A vacuum gripper's three ejectors blow out at the end of an aluminium body, next to people's ears. Design the housing that takes this air, leads it through a felt insert and lets it out at the far end. The felt is cut to suit you.

Body and housing both lie on the back of the gripper plate. From that plate's surface and the body's middle, the three 10 mm outlets are 14 mm up, at −30, 0 and 30. Two M5 threads, 10 mm deep, are 31 mm up, at ±12.5. The body's end is 92 wide and 40 high.

The plate runs on for 100 mm beyond the body, and the arm's tool face is 56 mm above it. Every gram comes off the payload. The exhaust is dusty, with some oil. 1,200 a year.

The air has almost no pressure left and the part carries only itself, so I mill it from acetal, at about half the weight of aluminium. It stands oil and cuts cleanly. Walls this uneven would sink if moulded.

It continues the body's 92 × 40 section for 62 mm, with the two edges away from the plate rounded to 4 mm. A pocket of 78 × 18, 36 mm deep, spans all three outlets and holds the felt. It leaves 5 mm toward the gripper plate and 7 mm at the sides.

Three 11 mm holes lead from the pocket to the far end. Their 285 mm² is more than the outlets' 236, so they don't throttle the ejectors. Two M5 × 60 screws pass beside the pocket with about 5 mm of wall between. Their heads sink 10 mm into the end, which leaves 8 mm in the body's threads.

The part in build123d (millimetres):

```python
"""Silencer block.

z = 0 is the arm's tool face and the gripper plate's surface is z = 56, so the brief's "up" is -z here.
x = 0 is the body's middle. The body ends at y = -40, and the block runs on from there toward -y.
"""

from types import SimpleNamespace
from build123d import *

PITCH = {2.5: 0.45, 3: 0.5, 4: 0.7, 5: 0.8, 6: 1, 8: 1.25, 10: 1.5, 12: 1.75, 16: 2}
CLEARANCE = {2.5: 2.9, 3: 3.4, 4: 4.5, 5: 5.5, 6: 6.6, 8: 9, 10: 11, 12: 13.5, 16: 17.5}
COUNTERBORE = {3: 6.5, 4: 8, 5: 10, 6: 11, 8: 15, 10: 18}


def chamfered(corners):
    """A half section's corners (d, z) or (d, z, chamfer) as points (r, z)."""
    spots, points = [Vector(c[0] / 2, c[1]) for c in corners], []
    for k, corner in enumerate(corners):
        size = corner[2] if len(corner) > 2 else 0
        around = (spots[k - 1], spots[(k + 1) % len(spots)])
        points += [spots[k] + (other - spots[k]).normalized() * size for other in around] if size else [spots[k]]
    return [(p.X, p.Y) for k, p in enumerate(points) if (p - points[k - 1]).length > 1e-6]


def half_section(corners):
    with BuildSketch(Plane.XZ, mode=Mode.PRIVATE) as sketch:
        with BuildLine():
            Polyline(*chamfered(corners), close=True)
        make_face()
    return sketch.sketch


def tube_section(bore, outside, low, high, edge=0):
    return [(bore, high, edge * bool(bore)), (outside, high, edge), (outside, low, edge), (bore, low, edge * bool(bore))]


def turned(corners):
    with BuildPart(mode=Mode.PRIVATE) as body:
        revolve(half_section(corners), Axis.Z)
    return body.part


def holes(kind, d, depth, places, through=False, pitch=None):
    """A row of like holes: "drill", "ream", "tap" (depth is the thread's), "flat" (a counterbore) or "sink"."""
    pitch = pitch or (PITCH[d] if kind == "tap" else 0)
    return SimpleNamespace(kind=kind, d=d, depth=depth, places=places, through=through, pitch=pitch, core=round(d - pitch + 0.001, 1))


def hole_section(row):
    point = lambda d, z: [(d, z), (0, z - 0.3 * d)]
    if row.kind == "sink":
        return [(0, 0), (row.d, 0), (0, -row.d / 2)]
    if row.through or row.kind == "flat":
        return tube_section(0, row.d, -row.depth, 0)
    if row.kind == "drill":
        return [(0, 0), (row.d, 0), *point(row.d, -row.depth)]
    core, further = (row.core, 2.5 * row.pitch) if row.kind == "tap" else (round(row.d - 0.2, 1), 1)
    return [(0, 0), (row.d, 0), (row.d, -row.depth), (core, -row.depth), *point(core, -row.depth - further)]


def drilled(rows):
    return [place * form for row in rows for form in [turned(hole_section(row)).solid()] for place in row.places]


def rounded_rectangle(centre, width, height, radius):
    with BuildSketch(mode=Mode.PRIVATE) as sketch, Locations(centre):
        RectangleRounded(width, height, radius)
    return sketch.sketch


ADAPTER_HEIGHT = 16
EJECTOR_WIDTH = 92
EJECTOR_HEIGHT = 40
EJECTOR_ENDS = (-40, 68)
SILENCER = 62
BLOCK_EDGE = 4
CARTRIDGE_Z = 42
BLOCK_SCREWS, BLOCK_SCREW_Z, EXHAUSTS = (-12.5, 12.5), 25, (-25, 0, 25)
SILENCER_POCKET, SILENCER_DEPTH = ((0, CARTRIDGE_Z), 78, 18, 6), 36


def end_places(y, way, xs, z):
    return [Pos(x, y, z) * Rot(-90 * way, 0, 0) for x in xs]


def block_outline():
    """The section of the ejector body and its end blocks, seen along y."""
    with BuildSketch(Plane.XZ, mode=Mode.PRIVATE) as outline:
        with Locations((0, ADAPTER_HEIGHT + EJECTOR_HEIGHT / 2)):
            Rectangle(EJECTOR_WIDTH, EJECTOR_HEIGHT)
        fillet(outline.vertices().group_by(Axis.Y)[0], BLOCK_EDGE)
    return outline.sketch


def end_block_holes(y, way, length):
    places = end_places(y, way, BLOCK_SCREWS, BLOCK_SCREW_Z)
    return [holes("drill", CLEARANCE[5], length, places, True), holes("flat", COUNTERBORE[5], 10, places)]


def silencer_block_holes():
    end = EJECTOR_ENDS[0] - SILENCER
    return [*end_block_holes(end, -1, SILENCER), holes("drill", 11, SILENCER - SILENCER_DEPTH, end_places(end, -1, EXHAUSTS, CARTRIDGE_Z - 2), True)]


y0 = EJECTOR_ENDS[0] - SILENCER
y1 = EJECTOR_ENDS[0]
rows = silencer_block_holes()
pocket = SILENCER_DEPTH

with BuildPart() as block:
    extrude(Pos(0, y0, 0) * block_outline(), y1 - y0, dir=(0, 1, 0))
    if pocket:
        extrude(Pos(0, y1, 0) * (Plane.XZ * rounded_rectangle(*SILENCER_POCKET)), pocket, dir=(0, -1, 0), mode=Mode.SUBTRACT)
    add(drilled(rows), mode=Mode.SUBTRACT)

result = block.part
```
